Two of these release a plug-in fan, pinched between finger and thumb; 200,000 a year. x runs forward from the base of the handle moulding, y out from the axis.

The handle's side starts at y = 18, leans in at 17° to x = 36, then at 9° to its end at x = 50. Its nose has a slot 5.4 high. The slot's wall, 1.5 thick, begins with a round bead at x = 43.4 and carries a pad outside, front face at x = 47.2, out to y = 6.1. Further back is a channel 16.2 high, with lips at y = 18.1 from x = 10.2 on, 7.1 above and below the middle.

A steel tongue, 8.6 high, ends at x = 16.6 with its outer face at y = 20.5. Push it in by 2.6; it springs back. The bay's mouth is 44.4 wide. Expect a 30 N squeeze and half of a 13 N pull. UL 94 V-0, and leave room for a coloured mark.

Pivoting at the very tip, x = 49.5, puts every finger position on the same side of the pivot, so any squeeze pushes toward release. The cost is a stiff feel close to the tip. Rocking by 4° moves the tongue 2.6.

A hook replaces a pin. Its post, 1.8 thick, stands behind the bead and takes the pull; a 1.2 finger slips under the nose's wall and springs while the tip rides over the pad. Play is 0.2.

At the root a tapered sleeve takes the tongue, with a lead-in at its mouth. Ears rest under the lips and, pinched, on the channel's floor, so a hard squeeze doesn't reach the tongue. The outer face stays at y = 22, inside the mouth.

The finger recess is 1.3 deep and takes the coloured mark. Its floor, about 2.5 thick, sees some 20 MPa at 30 N, which PC-ABS V0 carries. Windows over hook and sleeve let an injection mould open in one straight pull.

The part in FreeCAD (millimetres):

```python
"""Lever."""

import FreeCAD as App
import Part
from FreeCAD import Vector
from math import radians, sin, tan

FAN = 40
SHUT_OFF = 3
TONGUE_Y = 20.5
CHANNEL_H = 16.2
NOSE_X = 50
ARM_Y = 18
ARM_ANGLE = 17
KNEE_X = 36
NOSE_ANGLE = 9
SLOT_H = 5.4
LIP_Y = 18.1
BEAD_X = 43.4
BEAD_R = 0.75
PAD_X = 47.2
LEVER_H, LEVER_ROOT, LEVER_TIP, LEVER_Y, LEVER_T = 13.4, 10.5, 49.5, 22, 4.2
LEVER_OUT = [(LEVER_ROOT, LEVER_Y), (16, LEVER_Y), (39.5, 10.8), (LEVER_TIP, 9.2)]
LEVER_BENDS = (10, 25)
WINDOW_X, WINDOW_H = (13.5, 17), 9
RECESS_X, RECESS_H, RECESS_DEPTH, OPENING = (22, 47.5), 8.8, 1.3, (1.8, 8.2)
POST_T, HOOK_T, HOOK_PLAY, EAR_X = 1.8, 1.2, 0.2, (12, 14.4)
SLEEVE_LEAD = (1.5, 0.6)
PINCH = 4


def slope(angle):
    return tan(radians(angle))


def both_sides(points):
    return [*points, *[(x, -y) for x, y in reversed(points)]]


def arm_y(x):
    """Half the width over the arms of the V."""
    return ARM_Y - min(x, KNEE_X) * slope(ARM_ANGLE) - max(x - KNEE_X, 0) * slope(NOSE_ANGLE)


PIVOT = (LEVER_TIP, arm_y(LEVER_TIP))  # a lever rocks on its tip, ahead of all that a finger can press
HOOK_X = (BEAD_X - BEAD_R - HOOK_PLAY, PAD_X + HOOK_PLAY)
HOOK_HEIGHT = (SLOT_H - 2 * HOOK_PLAY, arm_y(BEAD_X), SHUT_OFF)
HOOK_Y = arm_y(HOOK_X[1]) - 2 * BEAD_R - HOOK_PLAY
HOOK_TIP = (HOOK_X[1] - 0.1, HOOK_Y - 0.3)
LEVER_IN = [(LEVER_ROOT, LIP_Y), (15.5, LEVER_Y - LEVER_T), (38.5, 7.5), PIVOT]


def outline(points, bends=()):
    """A polygon, rounded at the corners that bends gives with their radii."""
    radii = dict(bends)
    corners = []
    for i, point in enumerate(points):
        corner = Vector(*point)
        if point not in radii:
            corners.append((corner, None, corner))
            continue
        radius = radii[point]
        back = (Vector(*points[i - 1]) - corner).normalize()
        ahead = (Vector(*points[(i + 1) % len(points)]) - corner).normalize()
        half = back.getAngle(ahead) / 2
        reach = radius / tan(half)
        middle = corner + (back + ahead).normalize() * (radius / sin(half) - radius)
        corners.append((corner + back * reach, middle, corner + ahead * reach))

    edges = []
    for i, (start, middle, end) in enumerate(corners):
        if middle is not None:
            edges.append(Part.Arc(start, middle, end).toShape())
        edges.append(Part.LineSegment(end, corners[(i + 1) % len(corners)][0]).toShape())
    return Part.Face(Part.Wire(edges))


def slab(plan, height):
    """A plan extruded to the height, half of it to each side of XY."""
    return plan.translated(Vector(0, 0, -height / 2)).extrude(Vector(0, 0, height))


def v_outside():
    return slab(outline(both_sides([(x, -arm_y(x)) for x in (0, KNEE_X, NOSE_X)])), 2 * CHANNEL_H)


def above(drop):
    """All that lies outside the lever's outer face, sunk by drop."""
    face = [(x, y - drop) for x, y in LEVER_OUT]
    plan = outline([*face, (LEVER_TIP, 30), (LEVER_ROOT, 30)], zip(face[1:], LEVER_BENDS))
    return slab(plan, 2 * LEVER_H)


def drafted(plan, height, y, angle):
    """A plan that is so high at y; its top and bottom open outward by the angle."""
    side = both_sides([(v, -height / 2 - (v - y) * slope(angle)) for v in (0, FAN)])
    return slab(plan, 2 * height).common(outline([(0, v, z) for v, z in side]).extrude(Vector(NOSE_X, 0, 0)))


def sleeve():
    """The room for the tongue, with a lead-in at its mouth."""
    inner, mouth = LEVER_Y - LEVER_T - 3, TONGUE_Y + SLEEVE_LEAD[1]
    plan = outline([(LEVER_ROOT - (mouth - inner) * slope(SHUT_OFF), inner), (WINDOW_X[1] + 1.7, inner), (WINDOW_X[1], TONGUE_Y),
                    (LEVER_ROOT + SLEEVE_LEAD[0], TONGUE_Y), (LEVER_ROOT, mouth)])
    return drafted(plan, WINDOW_H, TONGUE_Y, -1)


def hook_window():
    """Over the hook; it widens into the front corners of the recess."""
    plan = outline([(HOOK_X[0], HOOK_TIP[1]), HOOK_TIP, (HOOK_X[1], PIVOT[1]), (HOOK_X[1], FAN), (HOOK_X[0], FAN)])
    back = HOOK_X[1] - OPENING[0]
    corners = outline([(back, PIVOT[1]), (HOOK_X[1], PIVOT[1]), (HOOK_X[1], FAN), (back, FAN)])
    return drafted(plan, *HOOK_HEIGHT).fuse(drafted(corners, OPENING[1], HOOK_HEIGHT[1], 1))


def recess_plan(grow, y):
    """The finger recess as seen from outside, grown all round, at y."""
    rear, front, side = RECESS_X[0] - grow, RECESS_X[1] + grow, (RECESS_H - 1) / 2 + grow
    points = [(rear, y, -side), (front, y, -side), (front, y, side), (rear, y, side)]
    return outline(points, zip(points, (3.2 + grow, 0.4 + grow, 0.4 + grow, 3.2 + grow))).OuterWire


def faces_outward(face):
    u0, u1, v0, v1 = face.ParameterRange
    return face.normalAt((u0 + u1) / 2, (v0 + v1) / 2).y > 0.5


plan = outline(
    [*LEVER_IN, *reversed(LEVER_OUT)],
    [*zip(LEVER_IN[1:], (6, 25)), *zip(LEVER_OUT[1:], LEVER_BENDS)],
)
lever = slab(plan, LEVER_H)
lever = lever.makeFillet(
    2.5, [e for e in lever.Edges if e.CenterOfMass.x > LEVER_TIP - 0.1 and abs(e.CenterOfMass.z) > 1]
)
lever = lever.makeFillet(
    1.3,
    [
        e
        for f in lever.Faces if faces_outward(f)
        for e in f.Edges if abs(e.CenterOfMass.z) > 1 or e.CenterOfMass.x > LEVER_TIP - 0.1
    ],
)

# finger recess
recess = Part.makeLoft([recess_plan(0, 0), recess_plan(LEVER_Y * slope(2), LEVER_Y)], True)
lever = lever.cut(recess.common(above(RECESS_DEPTH)))

# the recess's rim, on the outer face
skin = above(0.1)
rim = [
    e
    for e in lever.Edges
    if RECESS_X[0] - 1 < e.CenterOfMass.x < RECESS_X[1] + 0.5
    and abs(e.CenterOfMass.z) < 4.7
    and skin.isInside(e.CenterOfMass, 1e-6, True)
]
lever = lever.makeFillet(0.6, rim)

window = Part.makeBox(
    WINDOW_X[1] - WINDOW_X[0], LEVER_T, WINDOW_H, Vector(WINDOW_X[0], TONGUE_Y, -WINDOW_H / 2)
)
lever = lever.cut(window).cut(hook_window())

# a post behind the bead, and a finger under the nose's wall that springs while the tip rides over the pad
post, end, back, low = HOOK_X[0], HOOK_TIP[0], HOOK_X[0] - POST_T, HOOK_Y - HOOK_T
hook = outline(
    [(post, 7.5), (back, 7.5), (back, low), (end, low), HOOK_TIP, (end - 0.4, HOOK_Y), (post, HOOK_Y)],
    [((post, HOOK_Y), 0.5)],
)
lever = lever.fuse(drafted(hook, *HOOK_HEIGHT))

# ears stop on the bezel's lips and, pinched, on its floor
ear = Part.makeBox(
    EAR_X[1] - EAR_X[0], 4, (CHANNEL_H - WINDOW_H) / 2 - HOOK_PLAY, Vector(EAR_X[0], LIP_Y - 4, WINDOW_H / 2)
)
ears = ear.fuse(ear.mirror(Vector(0, 0, 0), Vector(0, 0, 1)))
ears = ears.cut(v_outside().rotated(Vector(*PIVOT), Vector(0, 0, 1), -PINCH))

result = lever.fuse(ears).cut(sleeve()).removeSplitter()
Part.show(result)
```
